A plate closes the rear of a small robot motor, steadies its shaft and carries the electronics. Zero is the joint face, plus is rearward, and angles run anticlockwise from the top, seen from the rear.

- Motor housing: 62.5 mm across, bore 50.04. M3 threads on a 55 mm circle at 30° and every 90°; a 2.5 mm dowel on 57 at 165°, 4 mm proud.
- Stator: stack ends at -3; coil ends, 45 mm across, at -2.1.
- Shaft bearing: 12 x 21 x 5, from -2 to 3. It must slide endways, pushed forward by a wave washer in the next 1 mm.
- Shaft: 12 mm, passes out rearward.
- Motor leads: their plug, 9.5 x 1.4 mm, and a 0.3 mm sleeve pass at 60°, 20.8 mm from the axis.
- Three M2 standoffs, studs 3 mm long, on a 36 mm circle from 0°. An encoder shield starts at 5.2.
- Cover: four M1.6 x 4 screws on 56, from 20°; flange 1.2 mm thick.
- 1,000 a year, up to 50 °C air.

Spigot and bearing seat decide how true the shaft runs, so both are turned in one chucking from 6061-T6.

- The spigot is 50.03 mm, 0.01 under the housing's bore. It is 2.6 mm long and ends 0.4 short of the stator stack, whose length varies by whole laminations.
- Inside it, a 47 mm recess clears the coil ends by 1 mm all round.
- The bearing seat is 21.02 mm, so the outer ring can slide. A 1 mm lip with a 15 mm hole backs the washer and clears the shaft.
- The disc is 5 mm thick. M3 heads sink 0.4 mm below its rear face, over a 1.6 mm floor.
- Between recess and rear face the web is 6 mm, enough for blind M2 threads that can't drop chips into the motor.
- An 11 x 3 mm slot passes the plug inside its sleeve.
- All holes off the axis are cut from the rear in one set-up.

The model, in build123d:

```python
"""End plate. z = 0 is the joint face, +z points to the rear and +x to the top."""

from math import radians, tan
from build123d import *

class R(float):
    """A corner's radius in a turned outline."""


def spaced(count, first=0):
    return [first + k * 360 / count for k in range(count)]


def point_depth(d):
    return d / 2 / tan(radians(DRILL_POINT / 2))


SLIP = 0.02  # play of the sliding bearing in its seat
SNUG = 0.01  # play of the spigot in the motor housing
BOND = 0.04  # play of a glued seat
EDGE = 0.2  # broken edge
LEAD = 0.3  # lead-in of a seat
DRILL_POINT = 118
CAP = {2: (0.4, 3.8, 1.5, 2.2, 4.2), 3: (0.5, 5.5, 2.5, 3.2, 5.8)}
PITCH = {1.6: 0.35, 2.5: 0.45, **{m: row[0] for m, row in CAP.items()}}
CLEARANCE = {1.6: 1.8, **{m: row[3] for m, row in CAP.items()}}
COUNTERBORE = {m: row[4] for m, row in CAP.items()}
COVER_M = 1.6
DOWEL_PCD = 57
REAR_DOWEL = [165]
DOWEL_SLOT_L, DOWEL_SLOT_W = 2.8, 2.56  # along the radius: the spigot centres, and the dowel only clocks
FRONT_BEARING = (20, 32, 7, 3, 15, 1.9)  # 6804
REAR_BEARING = (12, 21, 5, 2.4, 12, 1.4)  # 6801
STATOR_OD = 50
STACK = 10
SLOT_TOP_D = 47
STACK_ROOM = 0.4  # behind the stack, whose length goes by whole laminations
BODY_D = 62.5
MOTOR_L = 25
BEARING_SEAT = 3
WALL_END = BEARING_SEAT + FRONT_BEARING[2]
STATOR_SEAT = WALL_END + 2
PLATE_SCREWS = spaced(4, 30)
PLATE_PCD = 55  # leaves a wall of 1 to the stator's seat
RUN_OUT = 1  # drilled beyond a thread
PLATE_T, PLATE_BOSS, PLATE_LIP_D, PLATE_LIP_T, PLATE_SEAT = 5, 1, 15, 1, 1.6
PLATE_SPIGOT_D, PLATE_SPIGOT = STATOR_OD + BOND - SNUG, MOTOR_L - STATOR_SEAT - STACK - STACK_ROOM
POST_M, POST_PCD, POSTS = 2, 36, spaced(3)  # the three columns of standoffs
POST_THREAD, POST_DEPTH = 3.7, 4.5
MOTOR_WAY, SIGNAL_WAY, INLET_WAY = spaced(3, 60)  # between the columns: the motor's leads, the encoders' leads, the robot's plug
WAY_R = 20.8
WAY_SLOT_L = 11
WAY_SLOT_W = 3
PLATE_OUTSIDE = [(PLATE_SPIGOT_D, -PLATE_SPIGOT, LEAD), (PLATE_SPIGOT_D, 0), (BODY_D, 0, EDGE), (BODY_D, PLATE_T, EDGE)]
PLATE_INSIDE = [
    (SLOT_TOP_D, -PLATE_SPIGOT, LEAD), (SLOT_TOP_D, -PLATE_BOSS),
    (REAR_BEARING[1] + SLIP, -PLATE_BOSS, LEAD), (REAR_BEARING[1] + SLIP, PLATE_T - PLATE_LIP_T),  # floating seat of the 6801
    (PLATE_LIP_D, PLATE_T - PLATE_LIP_T), (PLATE_LIP_D, PLATE_T, EDGE),
]
COVER_PCD, COVER_SCREWS, COVER_THREAD = 56, spaced(4, 20), 3.5  # the screws lie flush, and their cones centre the cover
DOWN = (Align.CENTER, Align.CENTER, Align.MAX)


def section(outside, inside):
    """Half the section of a turned piece, between its two outlines."""
    corners = outside + inside[::-1]
    with BuildSketch(Plane.XZ) as sketch:
        Polygon(*[(d / 2, z) for d, z, *_ in corners], align=None)
        for d, z, size in (corner for corner in corners if len(corner) == 3):
            vertex = sketch.vertices().sort_by_distance((d / 2, z, 0))[0]
            if isinstance(size, R):
                fillet(vertex, size)
            else:
                chamfer(vertex, size)
    return sketch.sketch


def on_rear(z, pcd, angles):
    """Places on a face that looks to the rear; their z points out of the face."""
    return [Rot(0, 0, a) * Pos(pcd / 2, 0, z) for a in angles]


def drilled(places, d, depth):
    """Holes of a given depth, with the drill's point beyond it."""
    with Locations(*places):
        Cylinder(d / 2, depth, align=DOWN, mode=Mode.SUBTRACT)
        with Locations((0, 0, -depth)):
            Cone(0, d / 2, point_depth(d), align=DOWN, mode=Mode.SUBTRACT)


def tapped(places, m, thread, depth=None):
    """Tapped holes: the thread at its major diameter, and the tap drill's hole beyond it. The cover's are drilled through to the joint face."""
    drilled(places, m - PITCH[m], depth or thread + RUN_OUT)
    with Locations(*places):
        Cylinder(m / 2, thread, align=DOWN, mode=Mode.SUBTRACT)


def dowel_slot(z, angles):
    """The outline of a dowel's slot, on a face that looks to the rear."""
    with BuildSketch(Plane.XY.offset(z)) as slot:
        with Locations(*on_rear(0, DOWEL_PCD, angles)):
            SlotOverall(DOWEL_SLOT_L, DOWEL_SLOT_W)
    return slot.sketch


with BuildPart() as plate:
    revolve(section(PLATE_OUTSIDE, PLATE_INSIDE), Axis.Z)
    with Locations(*on_rear(PLATE_T, PLATE_PCD, PLATE_SCREWS)):
        CounterBoreHole(CLEARANCE[3] / 2, COUNTERBORE[3] / 2, PLATE_T - PLATE_SEAT)
    tapped(on_rear(PLATE_T, POST_PCD, POSTS), POST_M, POST_THREAD, POST_DEPTH)
    tapped(on_rear(PLATE_T, COVER_PCD, COVER_SCREWS), COVER_M, COVER_THREAD, PLATE_T)
    extrude(dowel_slot(PLATE_T, REAR_DOWEL), amount=-PLATE_T, mode=Mode.SUBTRACT)
    with BuildSketch(Plane.XY.offset(PLATE_T)):  # the motor's plug and leads pass here
        with PolarLocations(WAY_R, 1, MOTOR_WAY):
            SlotOverall(WAY_SLOT_L, WAY_SLOT_W, rotation=90)
    extrude(amount=-PLATE_T - PLATE_BOSS, mode=Mode.SUBTRACT)

result = plate.part
```
